A drone's flight controller needs a seat in the middle of the hub, over a round opening of 118 mm radius in the upper plate. Six tabs of that plate, 28 mm wide and 60 degrees apart, reach inward to 82 mm from the hub's centre. Each has a 3.4 mm hole at 89 mm radius, with an M3 thread in a spacer below it. The controller has M3 holes on a 58 mm square about the same centre. Leads must come up between the tabs, and hands and straps pass over the top, so nothing should stand up at the tabs. It carries only the light controller, outdoors in rain. The yearly need is 200.

This is a flat bridge with a light load, so I cut it by laser from 2.28 mm 6061-T6 sheet and anodise it. A full disc out to 98 mm would leave the leads gaps of at most 20 mm at the opening's rim. I make it a six-pointed star: the tips are 28 mm wide, like the tabs, and end at 98 mm, 9 mm beyond the screws.

Between the tips the edge draws in towards 52 mm from the centre. The controller's holes are at 29 × √2 = 41 mm, so they keep sound metal around them. Their 3.4 mm diameter clears M3.

The six tab holes are countersunk to 6.72 mm at 90 degrees, so the heads lie flush. The sink is 1.5 mm deep and leaves about 0.8 mm of straight hole below it.

The laser leaves the outline's edges sharp, and they would cut hands and chafe the leads. So they get a 0.3 mm chamfer all round on both faces before the deck is anodised.

The part in FreeCAD (millimetres):

```python
"""Deck."""

import math
import FreeCAD as App
import Part
from FreeCAD import Vector

ARMS = 6
M3_CLEAR = 3.4
M3_SUNK_CLEAR, M3_SINK = 3.7, 6.72  # hole and countersink for ISO 10642
UPPER_T = 2.28
RIM_BREAK = 0.3  # chamfer round the outline on both faces, where hands and leads pass
TAB_W = 28
DECK_TIP, DECK_ROOT, DECK_ROOT_R, DECK_TIP_R = 98, 52, 14, 2
DECK_PITCH = 58  # flight controller
INNER_SPACER_R = 89
ARM_ANGLES = [360 / ARMS * k for k in range(ARMS)]


def polar(r, angle, across=0):
    a = math.radians(angle)
    return r * math.cos(a) - across * math.sin(a), r * math.sin(a) + across * math.cos(a)


def rounded(corners):
    """An outline through corners (x, y, corner radius)."""
    points = [Vector(x, y, 0) for x, y, r in corners]
    arcs = []
    for i, corner in enumerate(points):
        r = corners[i][2]
        before = (points[i - 1] - corner).normalize()
        after = (points[(i + 1) % len(points)] - corner).normalize()
        half = before.getAngle(after) / 2
        inward = (before + after).normalize()
        setback = r / math.tan(half)
        middle = corner + inward * (r / math.sin(half) - r)
        arcs.append((corner + before * setback, middle, corner + after * setback))
    edges = []
    for arc, following in zip(arcs, arcs[1:] + arcs[:1]):
        edges.append(Part.Arc(*arc).toShape())
        edges.append(Part.LineSegment(arc[2], following[0]).toShape())
    return Part.Face(Part.Wire(edges))


INNER_SPACERS = [polar(INNER_SPACER_R, a) for a in ARM_ANGLES]

corners = [c for a in ARM_ANGLES for c in ((*polar(DECK_TIP, a, -TAB_W / 2), DECK_TIP_R), (*polar(DECK_TIP, a, TAB_W / 2), DECK_TIP_R), (*polar(DECK_ROOT, a + 30), DECK_ROOT_R))]
deck = rounded(corners).extrude(Vector(0, 0, UPPER_T))
rim = [e for e in deck.Edges if e.BoundBox.ZLength < UPPER_T / 2]
deck = deck.makeChamfer(RIM_BREAK, rim)  # not the round holes

holes = []
for x in (-DECK_PITCH / 2, DECK_PITCH / 2):
    for y in (-DECK_PITCH / 2, DECK_PITCH / 2):
        holes.append(Part.makeCylinder(M3_CLEAR / 2, UPPER_T + 2, Vector(x, y, -1)))

sink_depth = (M3_SINK - M3_SUNK_CLEAR) / 2  # 90 degree countersink
for x, y in INNER_SPACERS:
    hole = Part.makeCylinder(M3_SUNK_CLEAR / 2, UPPER_T, Vector(x, y, 0))
    sink = Part.makeCone(M3_SUNK_CLEAR / 2, M3_SINK / 2, sink_depth, Vector(x, y, UPPER_T - sink_depth))
    holes.append(hole.fuse(sink))

result = deck.cut(holes).removeSplitter()
Part.show(result)
```
